When someone lifts the pool robot out, the water inside has to run off through the floor. In use those same openings must stay shut, or the pump draws clean water through them. We need a valve for each of four identical windows, so 120,000 a year.

Each window is a recess in the underside, 29.8 x 57.5 mm with 8 mm corners, 3 mm deep. Measured along it from its centre, its roof has two openings, 21.8 mm wide with 5 mm corners, from -8 to 7 and from 9.5 to 24.5. Two 4.1 mm holes lie at -20.25, 14 mm apart. The roof is 2.5 mm thick.

The pump pulls up to 5 kPa inwards. Lifted out, there may be only 100 mm of water above to push it open, by some 30°. Chlorine, salt and sun.

The force to open is small: 100 mm of water is 1 kPa, which on about 610 mm² of opening gives 0.6 N. A pin hinge with sand in it could stick at that. So the flap is its own hinge, a 2 mm sheet of EPDM with a groove that halves it to 1 mm. EPDM keeps its spring in chlorinated water.

The groove lies 11.75 mm from the centre, toward the fixed end, which leaves almost 40 mm to swing. The flap laps the openings by about 3 mm all round, and at 5 kPa it is sucked shut with 3 N.

It measures 28.4 x 56.1 mm, so it clears the recess by 0.7 mm on each side and lies 1 mm below flush, safe from scraping.

Two moulded plugs hold it. Their 5.3 mm heads are pulled through the 4.1 mm holes. A bare head would leave nothing to pull by: it goes only 1.7 mm into its hole before it jams, and the roof is 2.5 mm thick. So each head has a tail on its tip, 2.4 mm thick and 10 mm long, of which 9 mm then stands out inside. Once the flap is in, the tail is cut off at the head, to stay clear of the filter basket above. The flap is pressed in a plain two-part mould, and the soft heads strip out.

The part in CadQuery (millimetres):

```python
"""Drain flap. Drawn under z = 0, with its fixed end at -y."""

import math
import cadquery as cq

WALL = 2.5

DRAIN_W = 29.8
DRAIN_L = 57.5
DRAIN_R = 8
FLAP_T, FLAP_TAB, PLUG_D, PLUG_PITCH = 2, 17, 4, 14
TAIL_L = 10  # to pull a plug's head through by; cut off once the flap is in


def slope(degrees):
    return math.tan(math.radians(degrees))


def pull_plug(through):
    """Rubber stem whose head is pulled through a wall by its tail."""
    tip = through + 3
    tail_r = (PLUG_D - 1.6) / 2
    head_r = tail_r + 3 * slope(26)
    return (
        cq.Workplane("XZ")
        .polyline([
            (0, 0),
            (PLUG_D / 2, 0),
            (PLUG_D / 2, through),
            (head_r, through),
            (tail_r, tip),
            (tail_r, tip + TAIL_L),
            (0, tip + TAIL_L),
        ])
        .close()
        .revolve(360, (0, 0), (0, 1))
    )


hinge = FLAP_TAB - DRAIN_L / 2
flap = (
    cq.Workplane("XY")
    .rect(DRAIN_W - 1.4, DRAIN_L - 1.4)
    .extrude(-FLAP_T)
    .edges("|Z")
    .fillet(DRAIN_R - 0.7)
)

groove = (
    cq.Workplane("XY", origin=(0, hinge, -FLAP_T - 0.1))
    .rect(DRAIN_W + 2, 2)
    .extrude(FLAP_T / 2 + 0.1, taper=15)
)
flap = flap.cut(groove)

plug = pull_plug(WALL)
for side in (1, -1):
    flap = flap.union(plug.translate((side * PLUG_PITCH / 2, (FLAP_TAB - DRAIN_L) / 2, 0)))

result = flap
```
